A desktop robot arm of about 0.7 kg, lifting 0.1 kg, turns on a fixed stand that M3 screws hold to a plywood bench board. The arm reaches far beyond the stand and tilts it with up to 1.2 N m, forward or to either side. Measured from the turning axis, four M3 studs, 6 mm long, come down on a 24 mm circle at 70, 160, 250 and 340 degrees; they need a seat 20.5 mm above the bench and room for nuts beneath it. Four screw heads turn with the arm 1.35 mm above that seat, 21 to 27 mm from the axis. A flat cable of 12 x 2.5 mm and a 3 mm lead must be able to leave under the stand at the front or the rear. It may cover 100 x 110 mm of the board, in a dry classroom, and 1,500 are needed a year.

The stand has to spread 1.2 N m into a board and leave its underside open for nuts. A bridge folded from one sheet does both: a top, two walls and two feet turned outward, with four bends in all. The outer screws are 58.5 mm apart, so sideways tilt pulls on one side's pair with 1.2 / 0.0585 = 21 N, and forward tilt with less. That is little, and no thread is cut in the piece, so 1.5 mm of 5052 sheet is enough, bent to a 1.5 mm radius.

The top is 80 x 75 mm. Over feet and side tabs the piece measures 84 x 95 mm. Each foot has four holes of 3.2 x 4 mm. Four 3.4 mm holes take the studs. Slots 16 and 7 mm wide run through both lower folds for the cables; front and rear are alike. The top also has small slots and holes for accessories and ties. One of the holes, 24.9 mm from the turning axis, lies under the screw heads that turn with the arm: within 27 mm of the axis no accessory, screw head or tie may stand more than 1 mm above the top. It is laser cut, folded, tumbled and anodised.

The part in FreeCAD (millimetres):

```python
"""Base."""

import math
import FreeCAD as App
import Part
from FreeCAD import Vector

T = 2
BEND_R = 2  # T and BEND_R are only defaults of fold() and fold_slot(); this piece is BASE_T thick and bent to BASE_R
M3_CLEAR = 3.4
TIE_HOLE = 3.2  # width of the screw holes in the feet, and of the slots in the top for ties and accessories
BASE_T = BASE_R = 1.5
BASE_X, BASE_W, BASE_L, BASE_H = -8, 80, 75, 20.5  # BASE_X: its middle, from the slewing axis
BASE_TAB, BASE_NOTCH = (84, 28), (74, 50)  # width and length of the side tabs, and of the waist
BASE_SLOTS, BASE_SLOT_L = (74, 14), 6
BASE_HOLES, BASE_HOLE_D = [(-21.5, -12.5), (-33, -0.5), (-33, 6.5), (-42, 2.5)], 2.5
FOOT_L, FOOT_HOLE_Y, FOOT_HOLES_X = 10, 6, (-30.5, -24.5, 22, 28)
FOLD_SLOTS = ((-10.5, 16), (15.5, 7))  # middle and width of the cable slots in the foot's fold
FOLD_SLOT_Z, FOLD_SLOT_R = 5.3, 1.6
POST_R = 12
POST_ANGLE = 70
POSTS = [(POST_R, 0), (0, POST_R), (-POST_R, 0), (0, -POST_R)]


def outline(*corners):
    """A closed outline through (x, y) or (x, y, corner radius)."""
    points = [Vector(c[0], c[1], 0) for c in corners]
    bends = []
    for i, c in enumerate(corners):
        p = points[i]
        if len(c) == 3:
            radius = c[2]
            u = (points[i - 1] - p).normalize()
            v = (points[(i + 1) % len(points)] - p).normalize()
            angle = u.getAngle(v) / 2
            reach = radius / math.tan(angle)
            middle = p + (u + v).normalize() * (radius / math.sin(angle) - radius)
            bends.append((p + u * reach, middle, p + v * reach))
        else:
            bends.append((p,))
    edges = []
    for b, following in zip(bends, bends[1:] + bends[:1]):
        if len(b) == 3:
            edges.append(Part.Arc(*b).toShape())
        edges.append(Part.LineSegment(b[-1], following[0]).toShape())
    return Part.Face(Part.Wire(edges))


def both_sides(*corners):
    """An outline that is symmetric about its Y axis, from the corners of its +X half."""
    return outline(*corners, *[(-c[0], *c[1:]) for c in reversed(corners)])


def slot_overall(length, width):
    """A slot along X with round ends, about the origin."""
    r, x = width / 2, (length - width) / 2
    return Part.Face(Part.Wire([
        Part.LineSegment(Vector(-x, -r, 0), Vector(x, -r, 0)).toShape(),
        Part.Arc(Vector(x, -r, 0), Vector(x + r, 0, 0), Vector(x, r, 0)).toShape(),
        Part.LineSegment(Vector(x, r, 0), Vector(-x, r, 0)).toShape(),
        Part.Arc(Vector(-x, r, 0), Vector(-x - r, 0, 0), Vector(-x, -r, 0)).toShape(),
    ]))


def fold(centre, a, b, radius=BEND_R, thickness=T):
    """Section of a right-angle bend about centre, between the outward directions a and b."""
    middle = (a + b).normalize()
    outer = radius + thickness
    return Part.Face(Part.Wire([
        Part.LineSegment(centre + a * radius, centre + a * outer).toShape(),
        Part.Arc(centre + a * outer, centre + middle * outer, centre + b * outer).toShape(),
        Part.LineSegment(centre + b * outer, centre + b * radius).toShape(),
        Part.Arc(centre + b * radius, centre + middle * radius, centre + a * radius).toShape(),
    ]))


def fold_slot(centre, a, b, widths, radius=BEND_R, thickness=T):
    """The room of a slot in such a bend; widths: along the bend, at even steps from a to b."""
    along = a.cross(b)
    sections = []
    for k, width in enumerate(widths):
        angle = math.radians(90 * k / (len(widths) - 1))
        outward = a * math.cos(angle) + b * math.sin(angle)
        inner = centre + outward * (radius - 0.5)
        outer = centre + outward * (radius + thickness + 0.5)
        across = along * (width / 2)
        sections.append(Part.makePolygon([inner - across, inner + across, outer + across, outer - across, inner - across]))
    return Part.makeLoft(sections, True, False)


def facing(y):
    """The plane square to Y at y; its own axes are X and Z, and it looks forward."""
    return App.Placement(Vector(0, y, 0), App.Rotation(Vector(1, 0, 0), 90))


bend, half, wall = BASE_R + BASE_T, BASE_W / 2, BASE_L / 2
toe, (tab_x, tab_y), (waist_x, waist_y) = wall + FOOT_L, [v / 2 for v in BASE_TAB], [v / 2 for v in BASE_NOTCH]
side = [(half, wall - bend), (half, waist_y + 2), (waist_x, waist_y), (waist_x, tab_y), (tab_x, tab_y, 1)]
up = Vector(0, 0, BASE_T)

# front wall
front = Part.makeBox(BASE_W, BASE_T, BASE_H - 2 * bend, Vector(BASE_X - half, -wall, bend))
top_fold = fold(Vector(BASE_X - half, bend - wall, BASE_H - bend), Vector(0, 0, 1), Vector(0, -1, 0), BASE_R, BASE_T)
foot_fold = fold(Vector(BASE_X - half, -wall - BASE_R, bend), Vector(0, 1, 0), Vector(0, 0, -1), BASE_R, BASE_T)

# foot
foot = outline((-half, -wall - BASE_R), (-half, 2 - toe, 1), (4 - half, 2 - toe), (5.5 - half, -toe), (4, -toe), (6, 2 - toe),
               (18.5, 2 - toe), (19, -toe), (half - 8, -toe), (half - 6.5, 2 - toe), (half, 2 - toe, 1), (half, -wall - BASE_R))
foot = foot.extrude(up).translated(Vector(BASE_X, 0, 0))
foot_hole = both_sides((TIE_HOLE / 2, -2, 1.2), (TIE_HOLE / 2, 2, 1.2)).extrude(up)
foot = foot.cut([foot_hole.translated(Vector(BASE_X + x, -wall - FOOT_HOLE_Y, 0)) for x in FOOT_HOLES_X])

front = front.multiFuse([top_fold.extrude(Vector(BASE_W, 0, 0)), foot_fold.extrude(Vector(BASE_W, 0, 0)), foot]).removeSplitter()
for x, width in FOLD_SLOTS:
    slot = both_sides((width / 2, bend), (width / 2, FOLD_SLOT_Z, FOLD_SLOT_R)).extrude(up)
    slot = slot.translated(Vector(BASE_X + x, 0, 0))
    front = front.cut(slot.transformed(facing(BASE_T - wall).toMatrix()))
    widths = (width, width - 0.6, width - 2 * FOLD_SLOT_R)
    front = front.cut(fold_slot(Vector(BASE_X + x, -wall - BASE_R, bend), Vector(0, 1, 0), Vector(0, 0, -1), widths, BASE_R, BASE_T))
rear = front.mirror(Vector(0, 0, 0), Vector(0, 1, 0))  # the rear wall and foot are as the front ones

# top
top = both_sides(*side, *[(c[0], -c[1], *c[2:]) for c in reversed(side)]).extrude(up)
top = top.translated(Vector(BASE_X, 0, 0))
tie_slot = slot_overall(BASE_SLOT_L, TIE_HOLE).extrude(up)
holes = [tie_slot.translated(Vector(BASE_X + i * BASE_SLOTS[0] / 2, j * BASE_SLOTS[1] / 2, 0)) for i in (-1, 1) for j in (-1, 1)]
holes += [Part.makeCylinder(BASE_HOLE_D / 2, BASE_T, Vector(x, y, 0)) for x, y in BASE_HOLES]
turn = App.Rotation(Vector(0, 0, 1), POST_ANGLE)
holes += [Part.makeCylinder(M3_CLEAR / 2, BASE_T, turn.multVec(Vector(x, y, 0))) for x, y in POSTS]
top = top.cut(holes).translated(Vector(0, 0, BASE_H - BASE_T))

result = top.multiFuse([front, rear]).removeSplitter()
Part.show(result)
```
